A plastic pelvic socket has a 7 mm gap down its front, and this part closes it from behind so that skin isn't pinched. With the hip axis's centre as datum, x outboard and z up, the gap runs from x = -83, z = 120 to x = -100, z = 270, where the socket's rim is. The part lies against the socket's inner face, which is known from the wearer's scan. The outboard side of the gap stays still; the inboard side slides over the part by up to 25 mm as two straps are tightened. Both edges are bevelled, so when they meet, the inboard one rides up and laps over the outside of the other. It carries only the straps' pressure on the belly, in sweat. Each of the 100 made a year fits one wearer.

The part has to follow a scanned surface and flex with it, so it is a thin sheet offset from the same scan. I print it in PETG, upright. The layers run across its width, so bending round the belly pulls along them and not between them.

It is 2 mm thick, to bend with the body. A gap of 0.15 mm to the socket's face leaves room for glue. Only the strip outboard of the gap, out to x = -66, is glued; the rest must let the other edge slide. Inboard it reaches x = -205, about 100 mm or more past the gap, so the moving edge never comes near its end. It stands 3 mm above the rim, so the skin meets the tongue before the two cut edges of the socket. Left square, the free edge at x = -205 would be a sharp 2 mm step against the belly, with a pointed corner above the rim. So the corners are rounded to 10 mm, and to 5 mm at the foot of the glued strip, which is only about 10 mm wide there and has no room for 10 mm. The edges are printed square, and I have them all rounded by hand to 1 mm from both faces, which makes the 2 mm sheet's edge a half-round. That is done before the part is glued in, while both faces can be reached.

CAD program (CadQuery, mm):

```python
"""Tongue. Glued inside the leg side, it closes the opening from behind."""

from math import cos, degrees, hypot, pi, radians, sin, tanh
import cadquery as cq

PELVIS_TURN = 10
MOUNT_Y = 21
MOUNT_ANGLE = 45
SOCKET_WALL, SEAT_Z, MOUNT_WALL = 5, -18, 5
BOWL_WALL, BOWL_TOP, BOWL_ANGLE = 7.5, (160, 230), 12  # the leg side, which carries the side moment; its middle lies so far behind outboard
BELT_WALL = 3.3  # at the waist and on the sound side the wall is thin, and springs open
PELVIS = [(SEAT_Z, -160, 29, 51, 130, 3.4), (-13, -180, 38, 42, 149, 3.4), (-1, -220, 48, 29, 171, 3.2), (20, -270, 61, 8, 190, 3),
          (50, -299, 72, -14, 199, 3), (80, -297, 71, -23, 203, 3), (115, -292, 65, -27, 203, 2.8), (155, -287, 58, -29, 199, 2.6),
          (190, -298, 54, -29, 192, 2.5), (225, -310, 49, -29, 185, 2.5), (255, -319, 39, -29, 181, 2.5), (278, -325, 32, -29, 180, 2.5),
          (303, -331, 36, -30, 182, 2.5), (350, -339, 36, -32, 189, 2.5)]
LEVELS = (SEAT_Z, -16, -12, -7, -2, 3, 9, 17, 27, 40, 54, 68, 83, 99, 116, 135, 155, 177, 200, 223, 246, 268, 290, 315, 345)
BELLY_FULL, BACK_FULL = 2.8, 2.5
BOSS_FLAT, BOSS_RUN, BOSS_CROWN = (22, 56), (52, 74), 22  # the hip's boss, across and up: flat so far, and runs out over so much more
SWELL, SWELL_Z, SWELL_ANGLE = 2, 125, 320  # the wall is thicker still where the boss runs out
RIM_Z, RIM_SLOPES = 300, (0.26, 0.14)
FRONT_ARCH = [(-335, 68), (-286, 73), (-250, 80), (-208, 94), (-163, 109), (-123, 109), (-85, 89), (-63, 52), (-66, 14), (-83, -22), (-95, -45)]
BACK_ARCH = [(-335, 44), (-286, 50), (-255, 70), (-215, 102), (-165, 120), (-118, 113), (-76, 89), (-60, 56), (-77, 17), (-88, -22), (-97, -45)]
TONGUE_T, TONGUE_FROM, TONGUE_TO, TONGUE_BOTTOM, TONGUE_PROUD = 2, -205, -66, 80, 3
TONGUE_CORNER, TONGUE_FOOT = 10, 5  # radii of its corners; the foot is only about 10 wide
BLANK_DEPTH = 40  # from y = 0 forward, past the belly's wall
GLUE = 0.15
MOUNT_CLEAR = 1  # shapes only the socket's outer skin (depth 0), which this part doesn't use
LINER_DEPTH = SOCKET_WALL + GLUE
PLATE_T = 8
BED_PLAY = 0.4


def turned(point, angle):
    x, y = point
    c, s = cos(radians(angle)), sin(radians(angle))
    return x * c - y * s, x * s + y * c


def between(rows, x):
    """The row at x, on curves that pass through the given rows and never overshoot them."""
    k = min(max(sum(r[0] <= x for r in rows) - 1, 0), len(rows) - 2)
    rate = lambda i, c: (rows[i + 1][c] - rows[i][c]) / (rows[i + 1][0] - rows[i][0])

    def slope(i, c):
        p, q = rate(max(i - 1, 0), c), rate(min(i, len(rows) - 2), c)
        return 2 * p * q / (p + q) if p * q > 0 else 0

    h = rows[k + 1][0] - rows[k][0]
    t = (x - rows[k][0]) / h
    return [(1 + 2 * t) * (1 - t) ** 2 * rows[k][c] + t * (1 - t) ** 2 * h * slope(k, c) + t * t * (3 - 2 * t) * rows[k + 1][c] + t * t * (t - 1) * h * slope(k + 1, c)
            for c in range(1, len(rows[0]))]


def fade(x, full, gone):
    t = min(max((x - gone) / (full - gone), 0), 1)
    return t * t * (3 - 2 * t)


def oval(x0, x1, y0, y1, fullness, angle):
    c, s = cos(angle), sin(angle)
    k = (abs(c) ** fullness + abs(s) ** fullness) ** (-1 / fullness)
    return (x0 + x1) / 2 + (x1 - x0) / 2 * k * c, (y0 + y1) / 2 + (y1 - y0) / 2 * k * s


def ring(points, z):
    """A level section through the points."""
    spline = cq.Edge.makeSpline([cq.Vector(x, y, z) for x, y in points], periodic=True, parameters=list(range(len(points) + 1)))
    return cq.Wire.assembleEdges([spline])


def girth(z, angle, depth):
    """A point of the socket's section at a height. Depth 0 is its outer skin and SOCKET_WALL its inner face, however thick the wall is there. Toward the hip it is built out to the mounting face."""
    wall = BELT_WALL + (BOWL_WALL - BELT_WALL) * fade(z, *BOWL_TOP) * fade(cos(angle - radians(BOWL_ANGLE)), 0.4, -0.1)
    wall += SWELL * fade(abs(z - SWELL_Z), 25, 65) * fade(abs(degrees(angle) - SWELL_ANGLE), 12, 26)
    under = depth and depth - SOCKET_WALL + wall
    row, below, above = between(PELVIS, z), between(PELVIS, max(z - 3, SEAT_Z)), between(PELVIS, z + 3)
    box = [v + way * under * min(hypot(1, (b - a) / 6), 2.2) for v, a, b, way in zip(row, below, above, (1, -1, 1, -1))]
    behind = MOUNT_Y + (depth + MOUNT_WALL + PLATE_T + BED_PLAY - SOCKET_WALL if depth else MOUNT_CLEAR)
    above_flat = max(z - BOSS_FLAT[1], 0)
    rise = z - above_flat + BOSS_CROWN * tanh(above_flat / BOSS_CROWN)
    flat = (behind - rise * sin(radians(MOUNT_ANGLE))) / cos(radians(MOUNT_ANGLE)) + max(SEAT_Z + 12 + depth - z, 0) ** 2 / 24
    x, y = turned(oval(*box, BACK_FULL if sin(angle) > 0 else BELLY_FULL if cos(angle) < 0 else row[4], angle), -PELVIS_TURN)
    share = fade(hypot(max(abs(x) - BOSS_FLAT[0], 0) / BOSS_RUN[0], above_flat / BOSS_RUN[1]), 0, 1) * fade(-sin(angle), 0.55, 0.05)
    return cq.Vector(*turned((x, y + share * (flat - y)), PELVIS_TURN), z)


def lined(z, angle, depth, lining):
    """The same on a lining of even thickness."""
    inward = cq.Vector(0, 0, 0)
    for _ in range(2 * bool(lining)):
        level = z - inward.z
        up, around = girth(level + 1, angle, depth) - girth(level - 1, angle, depth), girth(level, angle + 0.04, depth) - girth(level, angle - 0.04, depth)
        inward = up.cross(around).normalized() * lining
    return (girth(z - inward.z, angle, depth) + inward).toTuple()[:2]


def pelvis(depth, lining=0):
    floor = SEAT_Z + depth + lining + PLATE_T
    levels = [floor, *[z for z in LEVELS if z > floor + 1.5], LEVELS[-1] + depth + lining]
    return cq.Solid.makeLoft([ring([lined(z, k * pi / 36, depth, lining) for k in range(72)], z) for z in levels])


def arch():
    """All that is trimmed away under the sound side."""
    sections = []
    for y, line in (-45, FRONT_ARCH), (215, BACK_ARCH):
        points = [cq.Vector(x, y, z) for x, z in line]
        corner = cq.Vector(line[0][0], y, line[-1][1])
        sections.append(cq.Wire.assembleEdges([
            cq.Edge.makeSpline(points, parameters=list(range(len(points)))),
            cq.Edge.makeLine(points[-1], corner),
            cq.Edge.makeLine(corner, points[0]),
        ]))
    return cq.Solid.makeLoft(sections, ruled=True)


def rim(lift=0):
    return cq.Plane(origin=(0, 0, RIM_Z + lift), xDir=(1, 0, RIM_SLOPES[0]), normal=(-RIM_SLOPES[0], -RIM_SLOPES[1], 1))


# A block with the tongue's front view, trimmed and rounded at its corners
side = [(TONGUE_FROM, TONGUE_BOTTOM), (TONGUE_TO, TONGUE_BOTTOM), (TONGUE_TO, RIM_Z), (TONGUE_FROM, RIM_Z)]
above_rim = cq.Workplane(rim(TONGUE_PROUD)).rect(1000, 1000).extrude(200)
part = (
    cq.Workplane("XZ")
    .polyline(side)
    .close()
    .extrude(BLANK_DEPTH)
    .cut(arch())
    .cut(above_rim)
)
part = (
    part.edges()
    .filter(lambda e: e.BoundingBox().ylen > BLANK_DEPTH / 2 and e.Center().z > TONGUE_BOTTOM + 1)
    .fillet(TONGUE_CORNER)
)
part = part.faces("<Z").edges("not |X").fillet(TONGUE_FOOT)

# The sheet within it; its edges are rounded by hand to 1 mm before it is glued in, and drawn square
part = part.intersect(pelvis(LINER_DEPTH)).cut(pelvis(LINER_DEPTH, TONGUE_T))

result = part
```
